This housing joins a lamp in front to a thruster behind, on either side of an underwater vehicle's hull. Stations count aft from mid-hull, in mm.
- Lamp dome: internal M52x1 from -98.3 to -87, plain 53.3 bore behind it, rim at -78; seals on a 51x1.5 O-ring.
- Lamp mount: external M44x1 from -96 to -88.5, shoulder at -98.
- Thruster cone: external M52x1 from -9.5 to -3.5, 53.2 land with its own O-ring at 1.75, 57 mm shoulder at 6. Its 40 mm motor reaches forward to -32.
- Hull joint: a flat sealing face 26.7 from the axis, centred at -40, for an oval spacer 47 x 20.4. Two #8-32 screws, 25 apart along the tube, reach 4.2 past the face; an 8 mm wire way lies between them.
- Two pairs of inline plugs and their slack must fit inside.
- 2.5 MPa outside; thrust 40 N.

Everything here is round except the hull joint and the room inside, so the tube is turned from 6061 bar, then milled on one side and inside, and anodised. It is 57 mm outside, flush with the cone.

The bore is 43 mm at the front. Between -75 and -13 it opens to 50.4 mm to make room for plugs and wires, which leaves a 3.3 mm wall. On the hull side the opening stops short and leaves 5 mm under the flat, enough for the screws' 4.2 mm of thread. The screw holes break into the bore, but they lie inside the spacer's seal.

The thinnest sealed wall is 1.85 mm, over the cone's spigot: 2.5 x 28.5 / 1.85 = 39 MPa, against a yield of about 275.

The joint is symmetrical about the tube's horizontal plane, so the same part turned over fits the other side.

The part in CadQuery (millimetres):

```python
"""Side tube."""

import cadquery as cq

NO8 = (4.2, 0.794)
SPACER_X = -40
SPACER_FLAT = 50
SPACER_SCREWS, WIRE_WAY = (-12.5, 12.5), 8
SIDE_D = 57
SIDE_BORE = 43
SIDE_TUBE_FLAT = 26.7
LAMP_SEAT, LAMP_SEAM, CONE_SEAM = -98, -78, 6
LAMP_THREAD, SOCKET_THREAD, SOCKET_END = (LAMP_SEAT, -88), (-2.7, -10), -13
LAMP_SOCKET = (-97.5, -88)
LAMP_SOCKET_END = -85
SEAL_BORE, SEAL_LAND, SEAL_ROOT = 53.3, 53.2, 51
SIDE_TUBE = [(45, LAMP_SEAT), (50.6, LAMP_SEAT), (52, -97.3), (52, LAMP_THREAD[1]), (50.4, LAMP_THREAD[1]), (50.4, -86), (52.4, -86), (SEAL_LAND, -85.3), (SEAL_LAND, -83.6), (SEAL_ROOT, -83.6),
             (SEAL_ROOT, -81.5), (SEAL_LAND, -81.5), (SEAL_LAND, LAMP_SEAM), (SIDE_D, LAMP_SEAM), (SIDE_D, 5.7), (56.4, CONE_SEAM), (54.2, CONE_SEAM), (SEAL_BORE, 4.8),
             (SEAL_BORE, -2), (52, SOCKET_THREAD[0]), (52, SOCKET_THREAD[1]), (52.4, SOCKET_THREAD[1]), (52.4, SOCKET_END), (SIDE_BORE, SOCKET_END),
             (SIDE_BORE, LAMP_SOCKET_END), (44.4, LAMP_SOCKET_END), (44.4, LAMP_SOCKET[1]), (44, LAMP_SOCKET[1]), (44, LAMP_SOCKET[0])]
SIDE_ROOM_D, SIDE_ROOM_END = 50.4, -75  # the wall stays thick only under the spacer
STARBOARD = cq.Plane(origin=(SPACER_X, SIDE_TUBE_FLAT, 0), xDir=(1, 0, 0), normal=(0, 1, 0))
ABOUT_X = cq.Plane(origin=(0, 0, 0), xDir=(0, 0, 1), normal=(0, 1, 0))


def side_room():
    depth = SIDE_ROOM_END - SOCKET_END
    room = cq.Workplane("YZ").workplane(offset=SOCKET_END)
    flat = room.center(SIDE_BORE / 2 + 0.2 + 5, 0).rect(10, SIDE_D).extrude(depth)
    return (
        cq.Workplane("YZ", origin=(SOCKET_END, 0, 0))
        .circle(SIDE_ROOM_D / 2)
        .extrude(depth)
        .cut(flat)
        .edges("|X")
        .fillet(11)
    )


tube = (
    cq.Workplane(ABOUT_X)
    .polyline([(d / 2, x) for d, x in SIDE_TUBE])
    .close()
    .revolve(360, (0, 0), (0, 1))
    .cut(side_room())
    .cut(cq.Workplane(STARBOARD).box(SPACER_FLAT, 30, 5, centered=(True, True, False)))
)

result = (
    tube.copyWorkplane(cq.Workplane(STARBOARD))
    .pushPoints([(0, 0)])
    .hole(WIRE_WAY, 10)
    .copyWorkplane(cq.Workplane(STARBOARD))
    .pushPoints([(x, 0) for x in SPACER_SCREWS])
    .hole(NO8[0], 10)
)
```
